The toggle links a fuse tube to its hinge and folds when the fuse blows. Datum: the hinge axis; x runs towards the tube's open lower end, z away from the base, y across.

- Hinge: two cheeks 9 mm thick, 70 apart, with 16.5 mm pockets behind 13.5 mm slots. It may leave only about 152° from closed.
- Tube: 6 mm pin at x -32, z 10, between lugs 12.6 apart. Stops: straight, against a flat at z 19; folded, after 50°.
- Catch lever: 18 wide, turning on a 6 mm pin on the datum. The toggle stops it after 75° and bears the fixed leg of its spring.
- Contacts: at y ±27, 13.8 mm from the datum, 60° below x, 78 N each. They must help it fold.
- Bumpers: at y ±27, their tops centred at x 20.4, z -0.9 and facing 66° above x, meeting it at 163°, 35 Nm.
- Also: an M6 clamp for the link's 5 mm copper tail, and a 26 mm hole for a hook.

It carries 100 A and up to 2.3 kN of recoil. 3,000 yearly.

So many faces must keep their places to each other that one investment casting beats any built-up part. Brass CC754S conducts and casts well; only the pin holes and the clamp's thread are machined. The contact lobes and the clamp face are silvered, since bare brass would tarnish and heat there.

The trunnions are 16 mm round with flats at 12.5, turned so that they pass the slots only near 152°. Their bored section is 148 mm², so half of 2.3 kN shears it at 8 MPa.

The contact lobes are 10.5 mm radius eccentrics, set 7 mm off the axis. The contacts push 6.2 mm off centre and add 2 × 78 × 6.2 = 1 Nm towards folding.

A 12 mm arm enters the tube's lugs. The 28 mm hub has a 19 mm gap for the catch lever, with 4.5 mm cheeks. Horns and heel make the two stops, and strikers 66 mm wide reach both bumpers.

The clamp face has a 6 mm rounded edge, so the tail isn't cut. The hook's eye is 26 mm.

CAD program (build123d, mm):

```python
"""Toggle. The flipper is the catch lever, and the holder is the fuse tube with its fittings."""

from math import asin, atan2, cos, degrees, hypot, radians, sin
from build123d import *

def polar(r, angle, start=(0, 0)):
    return (start[0] + r * cos(radians(angle)), start[1] + r * sin(radians(angle)))


def turned(point, angle):
    """A point of a frame that is turned by angle."""
    return polar(point[1], angle + 90, polar(point[0], angle))


def bearing(point):
    return degrees(atan2(point[1], point[0]))


PIVOT_PLAY = 0.1
AXIS_Z = 620  # the tube lies level with the base
FERRULE_D = 30
HINGE_Z = 586
FOLD, FLIP = 50, 75
HANG = 152  # the holder carried by its lifting eye, where the base leans 17 degrees; left to itself it hangs at 157
SWING = 163  # here the toggle's strikers meet the bumpers, which stop a falling holder within 27 degrees more
TUBE_Z = AXIS_Z - HINGE_Z
LOWER_X = (-52, -14)
PIVOT = (-32, 10)
PIN_D = 6
ROOF = 7
PAD_Z = TUBE_Z - FERRULE_D / 2
TRUNNION_D, TRUNNION_FLATS, TRUNNION_PLAY = 16, 12.5, 0.5
BRACKET_W = 88
BRACKET_GAP = 70
TRUNNION_L = BRACKET_W + 2 * TRUNNION_PLAY
TOGGLE_W, ARM_W, FLIPPER_GAP, GAP_R = 28, 12, 19, 7.5
EYE_AT, EYE_D, EYE_WALL = (-27, -14), 26, 3.5  # lifting eye for the hook stick, its bore
HEEL_R, ARM_TOP = 9, (-23, 9)
HUB_R, LOBE_R, LOBE_THROW, LOBE_LEAD, LOBE_CHAMFER, CONTACT_ANGLE = 10, 10.5, 7, 62, 2, -60
BUMPER_TOP_D = 12.6
BUMPER_H = 15
BUMPER_EDGE = 0.9
STOP_ANGLE = -24
STOP_R = 19
STRIKER_R, STRIKER_W, STRIKER_HEEL = 26, 66, (-16, -6)
STRIKER_ANGLE = SWING + STOP_ANGLE + bearing((STOP_R - BUMPER_TOP_D / 2 + BUMPER_EDGE, BUMPER_H / 2))
CLAMP_ANGLE, CLAMP_FACE, CLAMP_OFFSET = -55, 14, -12
CLAMP_EDGE_R = 6  # the tail runs onto the clamp's face over this round
STUD_THREAD = 10
STUD_DRILLED = 13
TAIL_TURN_R = 6
LEDGE = (-GAP_R, 5)  # the flipper spring's fixed leg bears here
FLIPPER_ANGLE = -35
FLIPPER_H = 28
FLIPPER_HEEL = 12
EAR_R = 6.5
RIM_H = 4
EAR_HEEL = turned((FLIPPER_HEEL, FLIPPER_H - RIM_H), FLIPPER_ANGLE)
EAR_ANGLE = bearing(EAR_HEEL) + degrees(asin(EAR_R / hypot(*EAR_HEEL)))


def side_plane(origin, angle, y=0):
    """A plane across the product whose normal points at angle in the side view."""
    return Plane((origin[0], y, origin[1]), x_dir=(0, 1, 0), z_dir=(cos(radians(angle)), 0, sin(radians(angle))))


CLAMP = side_plane(turned((CLAMP_FACE, CLAMP_OFFSET), CLAMP_ANGLE), CLAMP_ANGLE, -TAIL_TURN_R)


def edges_in(part, axis, position):
    """The edges that lie wholly in the plane square to axis at position, or in its mirror image."""
    return part.edges().filter_by(lambda e: all(abs(abs((e @ u).dot(axis.direction)) - abs(position)) < 1e-4 for u in (0, 0.4, 1)))


def toggle_gap():
    """The room of the flipper, whose floor ends in the anvil."""
    anvil = polar(EAR_R, EAR_ANGLE - FLIP - 90)
    with BuildPart() as gap:
        with BuildSketch(Plane.XZ):
            Polygon((ARM_TOP[0], 30), ARM_TOP, LEDGE, (-GAP_R, 0), anvil, polar(24, EAR_ANGLE - FLIP, anvil), (18, 30), align=None)
            Circle(GAP_R)
        extrude(amount=FLIPPER_GAP / 2, both=True)
        fillet(edges_in(gap, Axis.Y, FLIPPER_GAP / 2), 0.5)
    return gap.part


def toggle_body():
    heel = polar(HEEL_R, 180 + FOLD - degrees(asin(ROOF / HEEL_R)), PIVOT)
    with BuildPart() as body:
        with BuildSketch(Plane.XZ):  # arm, heel and lifting eye
            Polygon(heel, polar(EYE_D / 2 + EYE_WALL, 175, EYE_AT), (-10, -10), LEDGE, ARM_TOP,
                    polar(ROOF - 1, 40, PIVOT), polar(ROOF - 1, 130, PIVOT), align=None)
            with Locations(PIVOT):
                Circle(ROOF - 1)
            with Locations(EYE_AT):
                Circle(EYE_D / 2 + EYE_WALL)
        extrude(amount=ARM_W / 2, both=True)
        with BuildSketch(Plane.XZ) as horns:  # stop horns, hub and the face of the tail clamp
            Polygon((LOWER_X[1] - 1.5, PAD_Z), (-22, PAD_Z), (-22, -4), turned((CLAMP_FACE, CLAMP_OFFSET - 9), CLAMP_ANGLE),
                    turned((CLAMP_FACE, 0), CLAMP_ANGLE), (-3, 4), align=None)
            fillet(horns.vertices().group_by(Axis.Y)[-1], 1)
            fillet(horns.vertices().sort_by(Axis.X)[-1], CLAMP_EDGE_R)
            Circle(HUB_R)
        extrude(amount=TOGGLE_W / 2, both=True)
        with BuildPart() as lobes:
            with Locations(Plane.XZ):
                with Locations(polar(LOBE_THROW, CONTACT_ANGLE - LOBE_LEAD)):
                    Cylinder(LOBE_R, BRACKET_GAP - 2 * TRUNNION_PLAY)
            chamfer(lobes.edges().filter_by(GeomType.CIRCLE), LOBE_CHAMFER)
        with BuildPart() as strikers:
            with BuildSketch(Plane.XZ) as striker:
                Polygon((0, 0), polar(STRIKER_R, STRIKER_ANGLE), (-STRIKER_R, 1), STRIKER_HEEL, (0, STRIKER_HEEL[1]), align=None)
                fillet(striker.vertices().filter_by(lambda v: v.X < STRIKER_HEEL[0]), 1.5)
            extrude(amount=STRIKER_W / 2, both=True)
            fillet(edges_in(strikers, Axis.Y, STRIKER_W / 2), 1)
        with BuildPart() as trunnions:  # the flats pass the bracket's slots only while the holder hangs down
            with BuildSketch(Plane.XZ):
                Circle(TRUNNION_D / 2)
                Rectangle(2 * TRUNNION_D, TRUNNION_FLATS, rotation=HANG, mode=Mode.INTERSECT)
            extrude(amount=TRUNNION_L / 2, both=True)
            fillet(edges_in(trunnions, Axis.Y, TRUNNION_L / 2), 0.6)
        add(toggle_gap(), mode=Mode.SUBTRACT)
        with Locations(Plane.XZ):
            with Locations(EYE_AT):
                Hole(EYE_D / 2)
    return body.part


with BuildPart() as toggle:
    add(toggle_body())
    with Locations(Plane.XZ):
        with Locations((0, 0), PIVOT):
            Hole((PIN_D + PIVOT_PLAY) / 2)
    with Locations(CLAMP):
        Hole(3, STUD_THREAD)  # M6
        Hole(2.5, STUD_DRILLED)

result = toggle.part
```
